Upper body of a tracked pool robot. Datum: floor under its middle; x across, y rearward, z up.

- Tracks: keep within x ±158. Side frames: edge at z 79, then inside the shell, radius 80.9 about y ±150, z 87.
- Tub: eight 3.5 screws from below, x ±146, y ±30 and ±125, ledges at z 148.
- Brush: radius 43 about y -215, z 40.5, 248 long.
- Basket, lifted out: 208 x 128, y -103 to 25.
- Lid: seat at z 161, front edge y -120, 236 to 266 wide; latch screws x ±15.5, y -119.
- Hinge pins: 4 thick, x ±52, y 80, z 248; each is pressed into an arm of the lid, 9 wide, 11.4 at the pin, and turns with it.
- Top cover: edge at y 45, z 226, rising 10.8° rearward; screws (±73, 74), (±27, 139).
- Pump nozzle: 78 wide, axis y 97, removed forward.
- Charging socket: (46, 117).
- Display pod: 191 x 24.4, y -141; its lens, 2 thick, lies flush in the deck, y -157 to -124.5, 204 wide in front and 238 behind.
- Handle pocket: lines the handle's slot from inside, 162 wide at z 101; its walls slope toward 173 wide, y -222 to -160, at z 163, but end 0.1 short of the shell's inside; notched for a rib at y -203.
- Sensor panes: 29 x 14, x ±109, z 122, facing forward; a 2.9 screw from below holds each case at y -190, on a boss that ends at z 132.5.

Lifted by the nose: 250 N. Sun, chlorine. 30,000 yearly.

One ABS moulding with a 3 mm wall, painted against the sun, joins nose, deck and the tower behind the lid, so the fewest joints leak. The core follows the inside, and a slide forms each sensor recess.

The handle is a 164 x 35 mm slot in the nose with a rounded edge. A plain 3 mm lip would have to carry 250 N alone, so a rib runs under it, one beside each end of the slot, and one along each shoulder through the two front screw bosses. They are 2 to 2.3 mm thick, for strength. That is 67 to 77% of the wall, and above about 60%, here 1.8 mm, sink marks may show on the outside; the first mouldings must be looked at for them. The lip's strength is still to be tested.

The basket's opening leaves 3 mm at its ends and 4 mm at its front and rear. The front of the lid's seat has 1.5 mm of room and a 30° ramp, so that the lid drops home.

The tower has slotted saddles for the hinge pins and a doorway through which the nozzle slides forward.

CAD program (CadQuery, mm):

```python
"""Shell."""

import math
import cadquery as cq

WALL = 3  # shell
THIN = 2.5  # covers, wheels, small mouldings
DRAFT = 1  # degrees
GAP = 0.3  # between mouldings that only meet
WHEELBASE = 300
AXLE_Y = WHEELBASE / 2
AXLE_Z = 87  # also the radius over the track's ribs
BODY_X = 156  # half width between the tracks
NOSE_R = 84
SKIRT_Z = 79  # lower edge of the shell
DISH, DISH_BLEND = 8, 5  # the deck is sunk so far between the shoulders
DECK_Z = AXLE_Z + NOSE_R - DISH
DISH_Z = (140, 190)  # levels of the two outlines that bound the dish
DISH_LOW = ((116, -201, 14), (116, -20, 300), (70, 150, 5))
DISH_HIGH = ((166, -299, 64), (166, -13, 350), (116, 175, 5))
HAUNCH_X, HAUNCH, HAUNCH_FROM = 120, 11, -40  # the shoulders rise inward toward the rear
ARCH_X, ARCH_Z, ARCH_R = 129, 88, 8  # opening over the brush
SEAT_Z = DECK_Z - 2  # the lid's seat
SEAT_FRONT, SEAT_RAMP = 1.5, 30  # room and lead-in ahead of the lid's edge, which swings forward as it lifts
LEAN = 25.6  # of the lid's and the tower's sides
SEAM_Y, SEAM_LEAN = 23, 18.7  # between lid and tower, at the seat
CAP_AT, CAP_SLOPE = (45, 226), 10.8  # the top cover's lower edge: a point (y, z) and its rise
CANOPY = ((118, -120, 24), (133, -45, 300), (133, 100, 130), (74, 203, 118))  # lid and top cover in plan, at the seat
NECK = ((165, 140, 150, 188, 12), (185, 138, 126, 178, 14), (205, 137, 104, 168, 42), (227, 124, 74, 162, 80), (255, 116, 65, 159, 78))  # z, half width at y = 0 and at the rear, rear y, corner
CHEEK_Y, CHEEK_LEAN = -34, 49  # front edge of the flange that the lid shuts over
BAY = (107, -107, 29, 24)  # opening over the basket: half width, front, rear, corner
HANDLE, HANDLE_BLEND = ((82, -199, 6), (82, -164, 26)), 2.5
LIP_RIB, LIP_RIB_T = (120, -203, 133.5), 2  # under the handle's lip: half length, y, lower edge; its thickness there
HANDLE_RIB, HANDLE_RIB_T = (87.2, -166, 126), 2.3  # on each side of the handle: x, rear end, lower edge; its root
SHOULDER_RIB_Z, SHOULDER_RIB_T = 151, 2.1  # from the nose through the two front screw bosses of each side
SEAT_HOLES, SEAT_HOLE_D = ((76, -111), (86.5, -111)), 3
DISPLAY = ((102, -157, 4), (119, -124.5, 1.5))
SENSOR_X, SENSOR_Z, SENSOR_Y = 109, 122, -218  # centre of each recess, and its floor
SENSOR_RECESS, SENSOR_PANE, BEZEL = (32, 17), (29, 14), (40, 25, 0.9)
PUMP_Y = 97
CHARGE_AT = (46, 117)
BIG_PILOT, BIG_CLEAR, BIG_BOSS = 2.8, 4.2, 8
SMALL_PILOT = 2.3
SMALL_BOSS = 6.6
TUB_TOP = 148
SHELL_SCREWS, SHELL_PILOT_L = tuple((146, y) for y in (-125, -30, 30, 125)), 18
DUCT = ((36.8, 197), (36.5, 217.5), (25, 246), (25.2, 255))  # inner radius, z: mouth, joint, throat, end
CAGE_TOP = (51, 202)
HINGE_X = 52
HINGE_Y = 80
HINGE_Z = 248
ARM_W = 9
HINGE_PIN = (4, 20)
CAP_SCREWS, CAP_PAD = ((73, 74), (27, 139)), 5.2
LATCH_Y = -112
LATCH_W = 20
LATCH_SCREWS = ((15.5, -119.3),)
LATCH_Z = 148
HOOK_X, HOOK_Y, HOOK_Z = (111, 122), -58, 146.2  # the cables' hooks under the seat
POD = (191, 24.4)
POD_Y = -141
SENSOR_CASE = (36, 21)
SENSOR_SCREW_Y = -190


def slope(degrees):
    return math.tan(math.radians(degrees))


def polar(radius, degrees):
    return radius * math.cos(math.radians(degrees)), radius * math.sin(math.radians(degrees))


def both(half):
    """The corners (x, y, radius) of an outline that is symmetric about x = 0, from those on +x, front to rear."""
    return [*half, *[(-x, y, r) for x, y, r in reversed(half)]]


def oblong(x0, x1, y0, y1, r=0):
    return [(x0, y0, r), (x1, y0, r), (x1, y1, r), (x0, y1, r)]


def centred(width, depth, r=0, at=(0, 0)):
    return oblong(at[0] - width / 2, at[0] + width / 2, at[1] - depth / 2, at[1] + depth / 2, r)


def outline(corners, z=0, grow=0):
    """A closed wire at height z through corners (x, y, radius), counter-clockwise, moved outward by grow."""
    bends = []
    for before, (x, y, r), after in zip([corners[-1], *corners], corners, [*corners[1:], corners[0]]):
        a = cq.Vector(x - before[0], y - before[1], 0).normalized()
        b = cq.Vector(after[0] - x, after[1] - y, 0).normalized()
        turn = math.atan2(a.cross(b).z, a.dot(b))
        out = cq.Vector(a.y + b.y, -a.x - b.x, 0).normalized()
        tip = cq.Vector(x, y, z) + out * (grow / math.cos(turn / 2))
        if r:
            r = max(r + grow * math.copysign(1, turn), 0.3)
            run = r * abs(math.tan(turn / 2))
            bends.append((tip - a * run, tip - out * math.copysign(r / math.cos(turn / 2) - r, turn), tip + b * run))
        else:
            bends.append((tip,))
    edges = []
    for bend, following in zip(bends, [*bends[1:], bends[0]]):
        if len(bend) == 3:
            edges.append(cq.Edge.makeThreePointArc(*bend))
        edges.append(cq.Edge.makeLine(bend[-1], following[0]))
    return cq.Wire.assembleEdges(edges)


def loft(wires, ruled=True):
    return cq.Workplane(obj=cq.Solid.makeLoft(wires, ruled))


def group(shapes):
    """Several bodies on one stack, to be joined or cut together."""
    return cq.Workplane().newObject([solid for shape in shapes for solid in shape.solids().vals()])


def placed(plane, shape):
    return cq.Workplane(obj=shape.val().moved(cq.Location(plane)))


def new_edges(combined, *originals):
    """The edges of a combined body that lie on no edge of the originals."""
    old = cq.Compound.makeCompound([edge for shape in originals for edge in shape.edges().vals()])
    return combined.edges().filter(lambda e: cq.Vertex.makeVertex(*e.positionAt(0.5).toTuple()).distance(old) > 1e-3)


def prism(corners, z0, z1, draft=DRAFT, grow=0):
    """The outline at z0, carried to z1; it narrows by the draft on the way, or widens if that is negative."""
    return loft([outline(corners, z0, grow), outline(corners, z1, grow - abs(z1 - z0) * slope(draft))])


def post(at, z0, z1, d, draft=DRAFT):
    """A boss or a core pin: d across at z0, narrowing toward z1."""
    height = abs(z1 - z0)
    base, way = cq.Vector(at[0], at[1], z0), cq.Vector(0, 0, math.copysign(1, z1 - z0))
    if not draft:
        return cq.Workplane(obj=cq.Solid.makeCylinder(d / 2, height, base, way))
    return cq.Workplane(obj=cq.Solid.makeCone(d / 2, d / 2 - height * slope(draft), height, base, way))


def rod(at, z0, z1, d):
    return post(at, z0, z1, d, 0)


def pilot(at, mouth, end, d):
    """A cored hole for a tapping screw; it is d across 5 mm in."""
    return post(at, mouth, end, d + 0.1, 0.6)


def rib(a, b, z0, z1, thick):
    """A rib from a to b that stands on z0."""
    angle = math.degrees(math.atan2(b[1] - a[1], b[0] - a[0]))
    straight = prism(oblong(0, math.dist(a, b), -thick / 2, thick / 2), z0, z1, 0.6)
    return straight.rotate((0, 0, 0), (0, 0, 1), angle).translate((a[0], a[1], 0))


def block(x0, x1, y0, y1, z0, z1):
    return cq.Workplane().box(abs(x1 - x0), abs(y1 - y0), abs(z1 - z0), centered=False).translate((min(x0, x1), min(y0, y1), min(z0, z1)))


def across(corners, x0, x1, grow=0):
    """An outline in (y, z), carried from x0 to x1."""
    return placed(cq.Plane.named("YZ"), prism(corners, x0, x1, 0, grow))


def paired(points):
    return [(side * x, y) for x, y in points for side in (1, -1)]


FRONT = cq.Plane((0, 0, 0), (1, 0, 0), (0, -1, 0))  # seen from ahead: x, z, and -y toward the eye


def side_view(x, lift, radius, bottom):
    """The body across x: nose, shoulder and tail."""
    lean = 2
    out, up = polar(radius, lean)
    top = AXLE_Z + radius
    nose, tail = (-AXLE_Y - out, AXLE_Z + up), (AXLE_Y + out, AXLE_Z + lift + up)
    foot = [(y + way * (z - bottom) * slope(lean), bottom) for (y, z), way in ((nose, -1), (tail, 1))]
    bulge = radius * math.sqrt(0.5)
    return (
        cq.Workplane("YZ", origin=(x, 0, 0))
        .moveTo(*foot[0])
        .lineTo(*nose)
        .threePointArc((-AXLE_Y - bulge, AXLE_Z + bulge), (-AXLE_Y, top))
        .lineTo(HAUNCH_FROM, top)
        .bezier([(40, top), (90, top + lift), (AXLE_Y, top + lift)], includeCurrent=True)
        .threePointArc((AXLE_Y + bulge, AXLE_Z + lift + bulge), tail)
        .lineTo(*foot[1])
        .close()
        .val()
    )


def behind_seam(shift=0):
    lean = slope(SEAM_LEAN)
    return across([(SEAM_Y - 60 * lean, SEAT_Z - 60, 0), (300, SEAT_Z - 60, 0), (300, SEAT_Z + 140, 0), (SEAM_Y + 140 * lean, SEAT_Z + 140, 0)], -200, 200, -shift)


def cap_level(y):
    return CAP_AT[1] + (y - CAP_AT[0]) * slope(CAP_SLOPE)


def over_cap_edge(shift=0):
    return across([(-60, cap_level(-60), 0), (280, cap_level(280), 0), (280, 330, 0), (-60, 330, 0)], -210, 210, -shift)


def wedge(sunk):
    """The room between the tower's two leaning sides."""
    half = lambda z: CANOPY[1][0] - (z - SEAT_Z) * slope(LEAN)
    return placed(FRONT, prism(both([(half(150), 150, 0), (half(270), 270, 0)]), -260, 60, 0, -sunk))


def hull(sunk):
    """Nose, shoulders and tail, with the dish between the shoulders."""
    edge, bottom = BODY_X + 1 + 10 * sunk, SKIRT_Z - 2 * sunk
    beyond = HAUNCH * (BODY_X - edge) / (BODY_X - HAUNCH_X)
    body = loft([side_view(x, lift, NOSE_R - sunk, bottom) for x, lift in ((-edge, beyond), (-HAUNCH_X, HAUNCH), (HAUNCH_X, HAUNCH), (edge, beyond))])
    funnel = loft([outline(both(c), z - sunk * 0.9, sunk * 0.5) for c, z in zip((DISH_LOW, DISH_HIGH), DISH_Z)])
    floor_r = NOSE_R - DISH - sunk
    floor = across([(-AXLE_Y - floor_r, 0, 0), (250, 0, 0), (250, AXLE_Z + floor_r, 0), (-AXLE_Y - floor_r, AXLE_Z + floor_r, floor_r)], -190, 190)
    dish = funnel.cut(floor, clean=False)
    if sunk:
        return body.cut(dish)
    dish = cq.Workplane(obj=dish.val().fillet(DISH_BLEND, new_edges(dish, funnel, floor).vals()))
    dished = body.cut(dish, clean=False)
    return cq.Workplane(obj=dished.val().fillet(DISH_BLEND, new_edges(dished, body, dish).vals()))


def skin(sunk):
    """The shell's body: the hull, the lid's seat, and the tower with the flange that the lid shuts over."""
    neck = loft([outline(both([(front, 0, 0), (rear, y, r)]), z - sunk * 0.67, -sunk * 0.8) for z, front, rear, y, r in NECK], ruled=False)
    foot = block(-170, 170, 0, 178 - sunk, 152 - sunk, NECK[0][0] + 6)
    tower = neck.union(foot).intersect(wedge(sunk)).intersect(behind_seam(sunk))
    front = CHEEK_Y - (9 if sunk else 0)
    cheek = across([(front - 8 * slope(CHEEK_LEAN), SEAT_Z - 8, 0), (50, SEAT_Z - 8, 0), (50, 226, 0), (front + 65 * slope(CHEEK_LEAN), 226, 0)], -190, 190)
    flange = wedge(sunk + THIN + 2 * GAP).intersect(cheek).cut(behind_seam(sunk + 1))
    seat = prism(both([*CANOPY[:2], (CANOPY[1][0], 60, 0)]), SEAT_Z - sunk, 200, -3, 2 * GAP + sunk).cut(behind_seam(sunk + 0.5))
    display = prism(both(DISPLAY), SEAT_Z - sunk, 200, -3, GAP + sunk)
    return hull(sunk).cut(seat).cut(display).union(tower).union(flange).cut(over_cap_edge(-sunk))


def sensor_recess(side):
    return placed(FRONT, prism(centred(*SENSOR_RECESS, 3, (side * SENSOR_X, SENSOR_Z)), -SENSOR_Y, 260, -9))


def sensor_pane(side):
    return placed(FRONT, prism(centred(*SENSOR_PANE, 2, (side * SENSOR_X, SENSOR_Z)), -SENSOR_Y - THIN - 0.5, -SENSOR_Y + 0.5, -DRAFT))


def bezel_room(side):
    return placed(FRONT, prism(centred(*BEZEL[:2], 6.5, (side * SENSOR_X, SENSOR_Z - 0.7)), -SENSOR_Y, 260))


def sensor_pocket(side):
    """The wall behind a recess. It rises to the nose, so that the core draws out past it."""
    x, half, low = side * SENSOR_X, SENSOR_RECESS[0] / 2 + THIN - 0.4, SENSOR_Z - SENSOR_RECESS[1] / 2 - THIN + 0.4
    pocket = placed(FRONT, prism([(x - half, low, 5), (x + half, low, 5), (x + half + 0.6, 160, 0), (x - half - 0.6, 160, 0)], -SENSOR_Y - THIN - 1, 240, -9))
    ahead = oblong(-200, 200, -300, SENSOR_Y + THIN)
    return pocket.intersect(prism(ahead, SENSOR_TOP, low - 6, 0.6).union(prism(ahead, SENSOR_TOP, 160, -0.6)))


SENSOR_TOP = SENSOR_Z + SENSOR_CASE[1] / 2
SADDLE_TOP = HINGE_Z + HINGE_PIN[0] / 2 + 0.2
SADDLES = [side * (HINGE_X + way * 7.6) for side in (1, -1) for way in (1, -1)]


def arch():
    return placed(FRONT, prism(both([(ARCH_X + 1.5, 60, 0), (ARCH_X, ARCH_Z, ARCH_R)]), 200, 280, 0))


def hook_window(side):
    """Through this the mould reaches a cable hook."""
    return prism(centred(HOOK_X[1] - HOOK_X[0] + 1.4, 11, 1, (side * (sum(HOOK_X) / 2 + 0.7), HOOK_Y)), SEAT_Z + 0.5, HOOK_Z, 3)


def cable_hook(side):
    inner, outer = (side * x for x in HOOK_X)
    hanger = rib((inner - side * 2.4, HOOK_Y), (inner + side * 2, HOOK_Y), SEAT_Z - 1, HOOK_Z, 7.6).cut(hook_window(side))
    return (
        hanger
        .union(block(inner, outer, HOOK_Y - 3.6, HOOK_Y + 3.6, HOOK_Z, HOOK_Z + 2.2))
        .union(rib((outer - side * 1.8, HOOK_Y), (outer, HOOK_Y), HOOK_Z + 2.2, HOOK_Z + 6.5, 7.2))
    )


def seat_front():
    """The front wall of the lid's seat, set forward and sloped."""
    half, front, corner = CANOPY[0]
    plan = lambda z: outline(oblong(-half, half, front - SEAT_FRONT - (z - SEAT_Z) * slope(SEAT_RAMP), front + 55, corner), z)
    return loft([plan(SEAT_Z), plan(DECK_Z + 0.5)])


def lip_rib():
    """It runs on past the corners of the handle opening. Its edge is round, for the fingers."""
    (half, y, low), top = LIP_RIB, 146
    tip, root = LIP_RIB_T / 2, LIP_RIB_T / 2 + (top - low) * slope(DRAFT)
    return across([(y - tip, low, 0.8), (y + tip, low, 0.8), (y + root, top, 0), (y - root, top, 0)], -half, half)


def handle_ribs():
    """They lead the pull on the handle round its opening and along the shoulders to the tub's screws."""
    (x, rear, low), nose = HANDLE_RIB, -AXLE_Y - NOSE_R
    beside = [rib((side * x, nose), (side * x, rear), DECK_Z, low, HANDLE_RIB_T) for side in (1, -1)]
    return [lip_rib(), *beside, *(rib((at[0], nose), at, AXLE_Z + NOSE_R, SHOULDER_RIB_Z, SHOULDER_RIB_T) for at in paired(SHELL_SCREWS[1:2]))]


half, front, rear, corner = BAY
room, midst = skin(WALL), skin(WALL / 2)
body, opening = skin(0).intersect(block(-BODY_X, BODY_X, -300, 300, 0, 280)), prism(both(HANDLE), 136, 170, -DRAFT)
opened = body.cut(opening, clean=False)
shell = new_edges(opened, body, opening).fillet(HANDLE_BLEND).cut(room)

# the pockets of the two sensors
proud = hull(-BEZEL[2])
for side in (1, -1):
    shell = shell.union(group([sensor_pocket(side).intersect(midst), bezel_room(side).intersect(proud).cut(midst)]))
    shell = shell.cut(group([sensor_recess(side), sensor_pane(side)]))

# the ribs that carry the handle
shell = shell.union(group([shape.intersect(midst) for shape in handle_ribs()]))

# bosses for the screws of tub, sensors and latch, cored up to the wall
bosses = [(at, TUB_TOP, BIG_BOSS, BIG_PILOT, SHELL_PILOT_L) for at in paired(SHELL_SCREWS)]
bosses += [(at, SENSOR_TOP, SMALL_BOSS, SMALL_PILOT, 12) for at in paired([(SENSOR_X, SENSOR_SCREW_Y)])]
bosses += [(at, LATCH_Z, SMALL_BOSS, SMALL_PILOT, 10) for at in paired(LATCH_SCREWS)]
shell = shell.union(group([post(at, z, 175, d - 0.4, -DRAFT).intersect(midst) for at, z, d, *_ in bosses]))
shell = shell.cut(group([pilot(at, z, z + deep, hole) for at, z, _, hole, deep in bosses]))

# the latch's notch, and hooks that keep the cables out of the basket's way
notch = prism(oblong(-LATCH_W / 2 - 0.5, LATCH_W / 2 + 0.5, LATCH_Y - GAP, front + 5), 155, 165, -DRAFT)
shell = shell.cut(group([notch, hook_window(1), hook_window(-1)]))
shell = shell.union(group([cable_hook(1), cable_hook(-1)]))

# room for what is left of the gates of lid and side frames
under = AXLE_Z + NOSE_R - WALL
shell = shell.cut(group([
    prism(centred(3.5, 11, 1, (CANOPY[1][0] - 1.25, 0)), SEAT_Z - 0.8, SEAT_Z + 0.2, -DRAFT),
    *(prism(centred(7, 12, 1, at), under - 0.5, under + 0.7) for at in paired([(BODY_X - 1.5, 0)])),
]))
shell = shell.cut(seat_front())

# openings: basket bay, display, brush, and two holes in the seat that let air out from under the deck
shell = shell.cut(group([
    prism(oblong(-half, half, front, rear, corner), 150, 170, -DRAFT),
    prism(centred(*POD, 5, (0, POD_Y)), 155, 165, -DRAFT, GAP),
]))
shell = shell.cut(group([arch(), *(rod(at, SEAT_Z - WALL - 1, SEAT_Z + 1, SEAT_HOLE_D) for at in SEAT_HOLES)]))

# the tower: the doorway by which the pump's nozzle and impeller come out, socket, hinge slots and saddles, pads for the top cover's screws
door = DUCT[1][0] + THIN + 0.8
shell = shell.cut(group([
    prism(both([(door, 25, 0), (door, PUMP_Y + 4, 20), (16, PUMP_Y + 35, 12)]), CAGE_TOP[1] + 2, 250, -0.6),
    post(CHARGE_AT, 233, 250, 23, -DRAFT),
]))
shell = shell.cut(group([prism(oblong(x - ARM_W / 2 - 1, x + ARM_W / 2 + 1, HINGE_Y - 35, HINGE_Y + 15, 2), 220, 245, -DRAFT) for x in (HINGE_X, -HINGE_X)]))
above = over_cap_edge(-1)
shell = shell.union(group([rib((x, HINGE_Y - 8), (x, HINGE_Y + 22), 228, SADDLE_TOP, 2.7).intersect(above) for x in SADDLES]))
shell = shell.cut(group([across(oblong(HINGE_Y - 2.15, HINGE_Y + 2.15, HINGE_Z - 2.1, 260, 2.1), x - 2, x + 2) for x in SADDLES]))
for at in paired(CAP_SCREWS):
    level = cap_level(at[1])
    shell = shell.union(group([rod(at, level - WALL, level, 12), post(at, level - WALL, level - CAP_PAD, 8.6)]))
    shell = shell.cut(group([rod(at, level, level + 3, 9), rod(at, level - CAP_PAD - 1, level + 1, BIG_CLEAR)]))

result = shell
```
